We need the soft outer hand that covers an electric prosthetic hand's mechanism, keeps dirt out and fills a size 7 3/4 cosmetic glove; 1,000 a year.

From the wrist rim's centre: Z to the fingertips, +X back, +Y little finger.

- Base plate: rim 46 mm across, Z 5.5 to 7.5.
- Rigid wrist ring: Z 2.5 to 10, 52 mm outside, 50 mm inside. Inward webs, 1 mm thick, reach 47 mm diameter below and 48.4 mm above.
- A 40 mm wrist unit enters up to Z 5.5.
- Tip pads, 9.2 mm thick, 15° from shut: index (-33.5, -19.7, 137.8), middle (-33.5, -1, 137.8), thumb (-66.9, -10.7, 109.2).
- Fingers swing 55° about X -3, Z 88; the thumb swings 60° about X -33.5, Z 68.

The drive spares about 1 N m for bending it. Wires of 2 mm lead the ring and little finger. At most 85 mm wide; 0 to 70 °C; removable for service.

The skin must bend at every grip, seal at the wrist and stretch over the mechanism. Silicone does this from 0 to 70 °C. It is moulded over a hand-shaped core, so inside and outside are both controlled.

The wall is about 2.7 mm over the flat of the palm and 2.4 mm round the fingers, and grows to 4 mm towards the cuff, where it is gripped. In the clefts between the fingers the inside is set further back, so that the wall does not thin out there. Furrows up to 0.9 mm deep, 5 mm apart, give the thumb's web places to fold.

The cuff has a 43 mm bore, which clears the wrist unit. Its inner groove is 45.1 mm across for the 46 mm plate rim. With the wrist ring on, the 2.45 mm wall between them is squeezed to 2.0 mm, or 18 %, which seals and holds it. Outer grooves take the ring's two webs.

The bending torque must be measured on first mouldings.

The model, in FreeCAD:

```python
"""Soft shell."""

from math import comb, cos, hypot, pi, radians, sin, tau
import FreeCAD as App
import Part
from FreeCAD import Vector

SKIN_WALL, WRIST_WALL, CLEFT_WALL, CLEFT_SIDE_WALL, WRIST_D = 2.7, 4, 10, 4.2, 51  # how far the inside's net lies under the outside's
HEEL = [(21, -31, 24, -27, 29, 0.05), (34, -34.5, 22.5, -29, 33, 0.25), (48, -40.5, 22, -31, 37, 0.5), (62, -49, 21.5, -32.5, 41, 0.8)]
INDEX = [(-3, -21, 77.5, 24, 45.5, -13), (1, -21, 90, 23, 37, 4), (-1, -20.5, 103.5, 21, 28, 10), (-6.5, -20.5, 115, 19, 23.5, 23),
         (-10.5, -20.5, 124, 19, 22, 34), (-13, -20, 128.5, 18, 18.5, 44), (-17, -20, 130.5, 18.5, 19, 52), (-27, -19.5, 136.5, 18, 18.5, 68, 0.1),
         (-37.5, -19.5, 138, 17.5, 15, 74, 0.2), (-44, -19.5, 141, 13, 10.5, 79)]
MIDDLE = [(-3.5, 0, 80.5, 20, 46, -9), (1.5, 0, 96.5, 20, 37.5, 3), (0.5, 0, 108.5, 20, 28.5, 7), (-3.5, 0, 119, 19, 23, 21),
          (-7.5, 0, 128, 19, 21, 33), (-13, 0, 133.5, 19, 19.5, 52), (-24.5, -0.5, 137.5, 18, 18, 74, 0.1), (-35, -1, 138, 17.5, 16, 82, 0.23),
          (-40, -1, 139.5, 14.5, 11.5, 84, 0.1)]
RING = [(-1, 18, 77, 18, 40, -2), (1.5, 18.5, 94, 18, 35, -4), (0, 19, 106, 18, 26, 5), (-4, 19, 117.5, 17, 21, 20),
        (-6.5, 18.5, 126.5, 17, 20, 32), (-10.5, 18.5, 131.5, 17, 18.5, 48), (-18.5, 18, 135.5, 16.5, 16.5, 69), (-26, 17.5, 137, 15.5, 15, 77),
        (-32.5, 17, 137.5, 12, 11, 79)]
LITTLE = [(0.5, 35, 72, 16, 32, 0), (0, 35.5, 87.5, 16, 29, 0), (-1, 35.5, 99, 16, 22, 6), (-3, 36, 106, 15, 18, 20),
          (-6, 36, 113.5, 15, 17, 30), (-9, 35.5, 117.5, 15, 16, 40), (-13, 35.5, 122, 14.5, 14.5, 46), (-17.5, 35, 125, 14, 13.5, 48),
          (-21, 35, 129, 11, 10, 49)]
THUMB = [(-36, -10, 71.5, 37, 40.5, 28), (-46.5, -10, 77, 31, 29, 34), (-54.5, -10, 83.5, 26, 19, 21), (-60.5, -10.5, 93, 24, 18.5, 19),
         (-63, -10.5, 96.5, 23.5, 16.5, 17), (-64, -10.7, 100, 25.5, 18, 15, 0.15), (-67, -10.7, 111, 25.5, 16, 17, 0.23), (-71, -10.7, 117.5, 21, 11.5, 20, 0.1)]
WEB_FILL = [(-1, -1, 0), (0, -1, 1), (-1, 0, 1.5), (-1, 1, 0), (-1, 4, -1)]  # fills the crease between thumb and palm
FURROW_X, FURROW_Y, FURROW_CREST, FURROW_PITCH, FURROW_DEPTH, FURROW_BOW, FURROW_FIELD = -32.5, -10.2, 85, 5, 0.9, 60, (17, 29)
CUFF_D, CUFF_BORE = 52, 43
BAND_FOOT, BAND_TOP, BAND_WALL, BAND_WEBS = 2.5, 10, 1, (2.5, 1.8)  # broad and narrow web
PLATE_RIM_D = 46
PLATE_RIM_T = 2
PLATE_Z = 5.5
CUFF_SQUEEZE = 0.45  # 18 % of the wall between the plate's rim and the wrist ring


def outline(corners):
    """A polygon with the corners (u, v), upright in the XZ plane."""
    points = [Vector(u, 0, v) for u, v in corners]
    return Part.Face(Part.makePolygon([*points, points[0]]))


def digit_loop(row, count):
    """Control points round one row of a digit, from its +X side towards +Y."""
    x, y, z, width, depth, lean, full = (*row, 0)[:7]
    grow, across = 1.5 / (2 + cos(tau / count)), Vector(cos(radians(lean)), 0, sin(radians(lean)))
    return [Vector(x, y, z) + (Vector(0, width * sin(a), 0) + across * (depth * cos(a))) * grow * (1 + full * sin(2 * a) ** 2) for a in (tau * k / count for k in range(count))]


def hand_net():
    """The control net of the hand's outside: its points, quadrilaterals between the rows, and the thicker walls in the fingers' clefts."""
    points, quads = [], []

    def new(*more):
        points.extend(more)
        return list(range(len(points) - len(more), len(points)))

    def bridge(loops):
        quads.extend((a[k - 1], a[k], b[k], b[k - 1]) for a, b in zip(loops, loops[1:]) for k in range(len(a)))

    def crown(row):
        return Vector(-sin(radians(row[5])), 0, cos(radians(row[5]))) * (0.3 * row[4])

    # Palm: the four fingers side by side in one loop, along the back and home along the inside
    fingers, palm = (INDEX, MIDDLE, RING, LITTLE), []
    for r, full in enumerate((1, 1, 0.85)):
        loops = [digit_loop(rows[r], 8) for rows in fingers]
        clefts = [(a[2] + b[6]) / 2 for a, b in zip(loops, loops[1:])]
        back, inside = [loops[0][7], loops[0][0]], [loops[0][5], loops[0][4]]
        for a, b, cleft in zip(loops, loops[1:], clefts):
            back += [cleft + ((a[0] + b[0]) / 2 - cleft) * full, b[0]]
            inside += [cleft + ((a[4] + b[4]) / 2 - cleft) * full, b[4]]
        palm.append(new(*back, *loops[-1][1:4], *inside[::-1], loops[0][6]))
    for i, shift in zip(palm[0][18:13:-1], WEB_FILL):
        points[i] = points[i] + Vector(*shift)
    # Heel: from the round wrist to the loop round palm and ball of the thumb
    ball = new(*digit_loop(THUMB[0], 12)[3:10])
    top = palm[0][:15] + ball + palm[0][18:]
    (x0, x1), (y0, y1) = ((min(v), max(v)) for v in ([points[i].x for i in top], [points[i].y for i in top]))
    level = sum(points[i].z for i in top) / len(top)
    circle = [Vector(cos(tau * (k - 4) / 24), sin(tau * (k - 4) / 24), 0) for k in range(24)]
    shape = [Vector((2 * p.x - x0 - x1) / (x1 - x0), (2 * p.y - y0 - y1) / (y1 - y0), p.z - level) for p in (points[i] for i in top)]
    heel = [digit_loop((0, 0, BAND_TOP, WRIST_D, WRIST_D, 0), 24)]
    heel[0] = heel[0][-4:] + heel[0][:-4]
    for z, x0, x1, y0, y1, blend in HEEL:
        mixed = [c * (1 - blend) + s * blend for c, s in zip(circle, shape)]
        heel.append([Vector(x0 + (x1 - x0) * (p.x + 1) / 2, y0 + (y1 - y0) * (p.y + 1) / 2, z + p.z) for p in mixed])
    heel = [[a * 2 - b for a, b in zip(*heel[:2])], *heel]  # sets the slope at the wrist
    bridge([*(new(*loop) for loop in heel), top])
    bridge(palm)
    # Fingers, each closed by a dome
    root = palm[-1]
    sides = [root[19], *new(*clefts), root[9]]
    walls = dict.fromkeys(sides[1:-1], CLEFT_WALL)
    for f, rows in enumerate(fingers):
        first = [root[2 * f + 1], root[2 * f + 2], sides[f + 1], root[16 - 2 * f], root[17 - 2 * f], root[18 - 2 * f], sides[f], root[2 * f]]
        loops = [first, *(new(*digit_loop(row, 8)) for row in rows[len(palm):])]
        bridge(loops)
        walls.update({above: CLEFT_SIDE_WALL for below, above in zip(first, loops[1]) if below in sides[1:-1]})
        last, (tip,) = loops[-1], new(Vector(*rows[-1][:3]) + crown(rows[-1]) * 1.7)
        quads.extend((last[k - 2], last[k - 1], last[k], tip) for k in range(0, 8, 2))
    # Thumb, which shares the web with the palm
    web = palm[0][18:13:-1]
    loops = [web[2:] + ball + web[:2], *(new(*digit_loop(row, 12)) for row in THUMB[1:])]
    bridge(loops)
    last, middle = loops[-1], Vector(*THUMB[-1][:3])
    tip = new(*[middle + (points[last[3 * k + 1]] - middle) * 0.45 + crown(THUMB[-1]) for k in range(4)])
    for k in range(4):
        quads.extend([(last[3 * k], last[3 * k + 1], last[3 * k + 2], tip[k]), (last[3 * k - 1], last[3 * k], tip[k], tip[k - 1])])
    return points, [*quads, tuple(tip)], walls


def hand_patches(points, quads):
    """The 4 x 4 poles of the smooth patch on each quadrilateral of a net."""
    corners = [q[k:] + q[:k] for q in quads for k in range(4)]
    around = {}
    for a, b, _, _ in corners:
        around.setdefault(a, []).append(b)
    inner = {(a, b): (points[a] * len(around[a]) + (points[b] + points[d]) * 2 + points[c]) / (len(around[a]) + 5) for a, b, c, d in corners}
    before = {(a, d): inner[a, b] for a, b, _, d in corners}
    node = {a: sum((inner[a, b] for b in others[1:]), inner[a, others[0]]) / len(others) for a, others in around.items()}
    edge = {pair: (inner[pair] + before[pair]) / 2 for pair in inner if pair in before}
    return [[[node[a], edge[a, d], edge[d, a], node[d]], [edge[a, b], inner[a, b], inner[d, a], edge[d, c]],
             [edge[b, a], inner[b, c], inner[c, d], edge[c, d]], [node[b], edge[b, c], edge[c, b], node[c]]] for a, b, c, d in quads if (a, b) in edge]


def furrow_depth(p):
    """How far the furrows of the web sink the skin at a point."""
    across = (p.x - FURROW_X - (p.z - FURROW_CREST + 8) ** 2 / (2 * FURROW_BOW)) / FURROW_PITCH
    reach = min(1 - hypot((p.x - FURROW_X) / FURROW_FIELD[0], (p.z - FURROW_CREST) / FURROW_FIELD[1]), (FURROW_Y - p.y) / FURROW_FIELD[0] + 1)
    return FURROW_DEPTH * sin(pi * across) ** 4 * sin(pi / 2 * min(max(reach / 0.3, 0), 1)) ** 2


def furrowed(poles, degree=24):
    """A patch with the furrows pressed into it."""
    def blend(weights, grid):
        for _ in range(2):
            grid = [[sum(w * v for w, v in zip(row, line)) for line in grid] for row in weights]
        return grid

    if not any(furrow_depth(p) for line in poles for p in line) and min((p - Vector(FURROW_X, FURROW_Y, FURROW_CREST)).Length for line in poles for p in line) > 35:
        return poles
    steps = range(degree + 1)
    finer = [[comb(3, i) * comb(degree - 3, k - i) / comb(degree, k) if k >= i else 0 for i in range(4)] for k in steps]
    fine = [[Vector(*p) for p in zip(*lines)] for lines in zip(*(blend(finer, [[p[c] for p in line] for line in poles]) for c in range(3)))]
    sink = wanted = [[furrow_depth(p) for p in line] for line in fine]
    if not any(map(any, wanted)):
        return poles
    basis = [[comb(degree, i) * (k / degree) ** i * (1 - k / degree) ** (degree - i) for i in steps] for k in steps]
    for _ in range(12):  # a surface follows its poles only part of the way
        sink = [[s + w - got for s, w, got in zip(*lines)] for lines in zip(sink, wanted, blend(basis, sink))]
    return [[p - Vector(0, p.y - FURROW_Y, p.z - FURROW_CREST + 22).normalize() * s for p, s in zip(*lines)] for lines in zip(fine, sink)]


def bezier_edge(poles):
    curve = Part.BezierCurve()
    curve.setPoles(poles)
    return curve.toShape()


def bezier_face(poles):
    surface = Part.BezierSurface()
    surface.increase(len(poles) - 1, len(poles[0]) - 1)
    for u, line in enumerate(poles, 1):
        for v, p in enumerate(line, 1):
            surface.setPole(u, v, p)
    return surface.toShape()


def skin(inside=False):
    """The outer or the inner faces of the shell above the wrist ring, and their edge at the wrist."""
    points, quads, walls = hand_net()
    if inside:
        normals = [Vector() for _ in points]
        for a, b, c, d in quads:
            normal = (points[c] - points[a]).cross(points[d] - points[b]).normalize()
            for i in (a, b, c, d):
                normals[i] = normals[i] + normal
        inward = [n.normalize() * walls.get(i, SKIN_WALL) for i, n in enumerate(normals)]
        for (_, below, at, _), (_, _, above, _) in zip(quads[:24], quads[24:]):  # the wall thickens towards the cuff
            inward[at] = Vector(points[at].x, points[at].y, 0).normalize() * WRIST_WALL
            inward[below] = inward[at] * 2 - inward[above]
        points = [p - step for p, step in zip(points, inward)]
    patches = hand_patches(points, quads)
    wrist = Part.Wire([bezier_edge([line[0] for line in poles]) for poles in patches[:24]])
    return [bezier_face(poles if inside else furrowed(poles)) for poles in patches], wrist


def cuff_section():
    """The cuff's outside upward, with the wrist ring's two grooves, and its inside downward, with the base plate's groove."""
    r, bore, rim, edge = CUFF_D / 2, CUFF_BORE / 2, PLATE_RIM_D / 2 - CUFF_SQUEEZE, 0.5
    outside = [(r - edge, 0), (r, edge), (r, BAND_FOOT), *band_inside()]
    inside = [(bore + edge, BAND_TOP), (bore, PLATE_Z + PLATE_RIM_T), (rim, PLATE_Z + PLATE_RIM_T), (rim, PLATE_Z), (bore, PLATE_Z), (bore, edge), (bore + edge, 0)]
    return outside, inside


def band_inside():
    broad, narrow, wall = (CUFF_D / 2 - depth for depth in (*BAND_WEBS, BAND_WALL))
    low, high = BAND_FOOT + BAND_WALL, BAND_TOP - BAND_WALL
    return [(broad, BAND_FOOT), (broad, low), (wall, low), (wall, high), (narrow, high), (narrow, BAND_TOP)]


(outer, outer_edge), (inner, inner_edge), (outside, inside) = skin(), skin(inside=True), cuff_section()
wrist = Part.makeFace([outer_edge, inner_edge], "Part::FaceMakerBullseye")
shell = Part.Solid(Part.Shell([*outer, *inner, *wrist.Faces]))
cuff = outline(outside + inside).revolve(Vector(0, 0, 0), Vector(0, 0, 1), 360)

result = shell.fuse(cuff)
Part.show(result)
```
